An endless track is wanted for a small indoor robot, 6,000 a year.

It runs round two wheels, 52 mm in diameter and 15 mm wide, with axles 99 mm apart and 30 mm above the floor. Each wheel has a central groove 3.2 mm wide at the mouth, 2.6 mm at the floor and 3.2 mm deep. In the driven wheel, eight evenly spaced bars cross the groove; they are 3 mm high and taper from 2.2 mm to 1.2 mm at the tip. The other wheel can be shifted 3 mm away or 1.5 mm closer.

The track must pass on a pull of 3 N, carry up to 6 N of weight and stay on when the robot turns on the spot. It should bend easily, since the motors are weak. The body's wall is 13.5 mm inward from the wheels' middle plane, and nothing may rise more than 45 mm above the axles. Floors are hard or carpeted.

Grip and easy bending call for a soft band: natural rubber of 60 Shore A, compression moulded in one piece. The band is 18 mm wide and 2 mm thick, and overhangs the wheels by 1.5 mm a side. With ribs, the outside radius on a wheel is 30 mm, which reaches the floor.

An unbroken inner ridge would stiffen the band, so it is parted into 35 teeth, 3 mm high. Two teeth span 21.1 mm, against 2π x 27/8 = 21.2 mm between bars. At their roots they shear with only 3/(6.5 x 2.8) = 0.16 MPa. They have 0.2 mm of play at each flank of the groove, and flanks steep enough to resist climbing out.

The track is moulded to the outline it has on the wheels, 1.1 mm longer than the taut path, so the upper run arches 6.5 mm and needs no tension. Outside, 54 round ribs of 2 mm radius give grip, with rounded roots.

CAD program (FreeCAD, mm):

```python
"""Track. The band, with its ribs evenly spaced from the middle of the lower run, and its teeth from a gap ahead of the drive wheel."""

import math
import FreeCAD as App
import Part
from FreeCAD import Vector

BOTH = (1, -1)
WHEELBASE = 99
AXLE_Y = WHEELBASE / 2
WHEEL_D = 52
GROOVE_W, GROOVE_FLOOR_W, GROOVE_DEPTH = 3.2, 2.6, 3.2  # its flanks are nearly square, so that a side load doesn't lift the track
TRACK_W, BAND, RIB_R, RIB_ROOT_R, RIBS = 18, 2, 2, 0.8, 54
ARCH = 6.5  # rise of the upper run
NEUTRAL = BAND / 2  # from the inner face to the line that keeps its length when the band bends
RIDGE_H, RIDGE_PLAY = 3, 0.2  # a ridge inside the band runs in the wheels' grooves, with this play at each flank
TEETH, TOOTH_ROOT, TOOTH_TIP = 35, 6.5, 2.5  # the ridge is parted into teeth, two to each pitch of the bars; they guide and drive the track, and let the thin band bend evenly
Z = Vector(0, 0, 1)


def track_line(radius):
    """The closed line at this radius round both wheels: straight below, arched above."""
    drop = (AXLE_Y ** 2 - ARCH ** 2) / (2 * ARCH)  # from the axles down to the arch's centre
    tilt = math.atan2(AXLE_Y, drop)
    x, y = AXLE_Y + radius * math.sin(tilt), radius * math.cos(tilt)
    left, right = Vector(-AXLE_Y, -radius, 0), Vector(AXLE_Y, -radius, 0)
    return Part.Wire([
        Part.LineSegment(left, right).toShape(),
        Part.Arc(right, Vector(AXLE_Y + radius, 0, 0), Vector(x, y, 0)).toShape(),
        Part.Arc(Vector(x, y, 0), Vector(0, radius + ARCH, 0), Vector(-x, y, 0)).toShape(),
        Part.Arc(Vector(-x, y, 0), Vector(-AXLE_Y - radius, 0, 0), left).toShape(),
    ])


def prism(wire, half):
    """The area in this wire, extruded by half to each side."""
    return Part.Face(wire).translated(Z * -half).extrude(Z * (2 * half))


r = WHEEL_D / 2
back, inside, ridge, neutral = (track_line(r + offset) for offset in (BAND, 0, -RIDGE_H, NEUTRAL))
below = AXLE_Y / neutral.Length
ahead = 1 - math.pi / 2 * (r + NEUTRAL) / neutral.Length


def spots(count, start):
    """Evenly spaced points on the neutral line, each with the line's direction there."""
    found = []
    for k in range(count):
        length = (start + k / count) % 1 * neutral.Length
        for edge in neutral.Edges:
            if length <= edge.Length:
                break
            length -= edge.Length
        u = edge.getParameterByLength(length)
        found.append((edge.valueAt(u), edge.tangentAt(u)))
    return found


root = GROOVE_W / 2 - RIDGE_PLAY
tip = root - RIDGE_H * (GROOVE_W - GROOVE_FLOOR_W) / 2 / GROOVE_DEPTH

# teeth
flank = [((TOOTH_ROOT - (TOOTH_ROOT - TOOTH_TIP) * depth / RIDGE_H) / 2, NEUTRAL + depth) for depth in (-NEUTRAL / 2, RIDGE_H + NEUTRAL / 2)]
profile = flank + [(-x, y) for x, y in reversed(flank)]
teeth = []
for spot, along in spots(TEETH, ahead + 0.5 / TEETH):
    inward = Z.cross(along)
    points = [spot + along * x + inward * y for x, y in profile]
    teeth.append(prism(Part.makePolygon(points + points[:1]), root))
teeth = Part.makeCompound(teeth).cut(prism(ridge, TRACK_W / 2))

# band and ribs
root_line = track_line(r + BAND + RIB_ROOT_R)  # the centres of the roots' rounds lie on it
ribs, feet = [], []
for spot, along in spots(RIBS, below):
    outward = along.cross(Z)
    rib = spot + outward * (BAND - NEUTRAL)
    reach = Part.makeCircle(RIB_R + RIB_ROOT_R, rib)
    centres = sorted((v.Point for v in root_line.section(reach).Vertexes), key=lambda c: (c - rib).dot(along))
    rounds, sides = [], []
    for centre in centres:  # rounds the ribs' roots
        foot = back.distToShape(Part.Vertex(centre))[1][0][0]
        side = rib + (centre - rib) * (RIB_R / (RIB_R + RIB_ROOT_R))
        middle = centre + (foot + side - centre * 2).normalize() * RIB_ROOT_R
        rounds.append(Part.Arc(foot, middle, side).toShape())
        feet.append(foot)
        sides.append(side)
    crest = Part.Arc(sides[0], rib + outward * RIB_R, sides[1]).toShape()
    ribs.append([rounds[0], crest, rounds[1]])
outline = []
for rib, start, end in zip(ribs, feet[1::2], feet[2::2] + feet[:1]):  # each rib, then the band's back up to the next
    ends = [Part.Vertex(start), Part.Vertex(end)]
    curve = min(back.Edges, key=lambda e: sum(e.distToShape(v)[0] for v in ends)).Curve
    outline += rib + [curve.toShape(curve.parameter(start), curve.parameter(end))]
tread = prism(Part.Wire(outline), TRACK_W / 2).cut(prism(inside, TRACK_W))

track = tread.multiFuse(teeth.Solids).removeSplitter()
for s in BOTH:  # the teeth's flanks
    track = track.cut(Part.makeLoft([ridge.translated(Z * (s * tip)), inside.translated(Z * (s * root))], True, True))

result = track.removeSplitter()
Part.show(result)
```
